- Keeps a drone's slide-in battery home; one finger releases it.
- Datum: the battery's lower rear edge, y aft, z up.
- The battery has a catch face there, 22 wide and 2.9 high, raked 5° so that its top lies further forward. Foam pads push it aft with 27 N.
- Below the battery lies a trough 20.8 wide, from y −55.4 to −3, with its floor at z −6.5. Two M3 screws come up through the floor at x ±5.5, y −50.
- A microswitch's plunger ends at z −3.6, y −6.5. It must be pressed in by 0.5 before the latch has dropped halfway.
- The battery must snap in by itself when pushed home.
- 100 a year, worked several times a day, dusty.

One sprung leaf does everything, so there is no separate spring or pivot to collect dust. It lies 0.3 mm under the battery, and the 27 N pull along it, 3 mm off its middle: 27 × 3 / 30 = 2.7 MPa of bending.

The leaf is 3 mm thick, 20 mm wide and about 39 mm long to the hook. Dropping the 2.5 mm hook takes roughly 20 N, half of it friction and rake, still easy for a finger. The trough's floor stops it after 3.2 mm, where the strain at the root is about 1.1%, which PA12 bears repeatedly. The part is sintered on its side, so that the leaf bends within the layers and doesn't peel them apart.

The hook's face follows the 5° rake, so the battery's push draws it in. A ramp behind it lets the battery ride over. The finger ledge hangs 16 mm below the leaf, clear of the trough.

The root is 6.2 mm thick and takes two brass inserts.

The part in FreeCAD (millimetres):

```python
"""Battery latch. A leaf close under the battery, so that the battery's push aft pulls along it. The hook's ramp lets the battery in.
The battery's lower rear edge, the brief's datum, lies at y 135, z 109.3 here."""

import math
import FreeCAD as App
import Part
from FreeCAD import Vector

FLOOR_Z = 180.5
PACK_Y = (-21, 135)
PACK_Z = (109.3, FLOOR_Z - 1.1)
LATCH_Y, LATCH_W, LATCH_T, LATCH_HOOK, LATCH_STROKE = (80, 96), 20, 3, 2.5, 3.2
LEAF_Z = PACK_Z[0] - 0.3
LATCH_Z = LEAF_Z - LATCH_T - LATCH_STROKE
TROUGH_END = 132
LATCH_RAKE = 5
TRIGGER_DROP = 16
LATCH_SCREWS = [(x, LATCH_Y[0] + 5) for x in (5.5, -5.5)]


def latch_face(z):
    """Where hook and pack meet at that height; it is raked, so that the pads' push draws the hook in."""
    return PACK_Y[1] - (z - PACK_Z[0]) * math.tan(math.radians(LATCH_RAKE)), z


back, under, hook = PACK_Y[1], LEAF_Z - LATCH_T, PACK_Z[0] + LATCH_HOOK
web, ledge = TROUGH_END + 1.2, under - TRIGGER_DROP
side = [(LATCH_Y[0], LATCH_Z), (LATCH_Y[1] - 1.5, LATCH_Z), (LATCH_Y[1] - 1.5, under - 1.5), (LATCH_Y[1], under), (web, under),
        (web, ledge - 2.4), (back + 11, ledge - 2.4), (back + 11, ledge + 1), (back + 9.5, ledge), (web + 2.6, ledge), (web + 2.6, under),
        (back + 8, under), (back + 8, under + 2), (back + 7, under + 2), (back + 1, hook), latch_face(hook), latch_face(LEAF_Z), (LATCH_Y[0], LEAF_Z)]
profile = Part.makePolygon([Vector(-LATCH_W / 2, y, z) for y, z in [*side, side[0]]])
latch = Part.Face(profile).extrude(Vector(LATCH_W, 0, 0))
for x, y in LATCH_SCREWS:
    latch = latch.cut(Part.makeCylinder(4 / 2, 5.2, Vector(x, y, LATCH_Z)))

result = latch
Part.show(result)
```
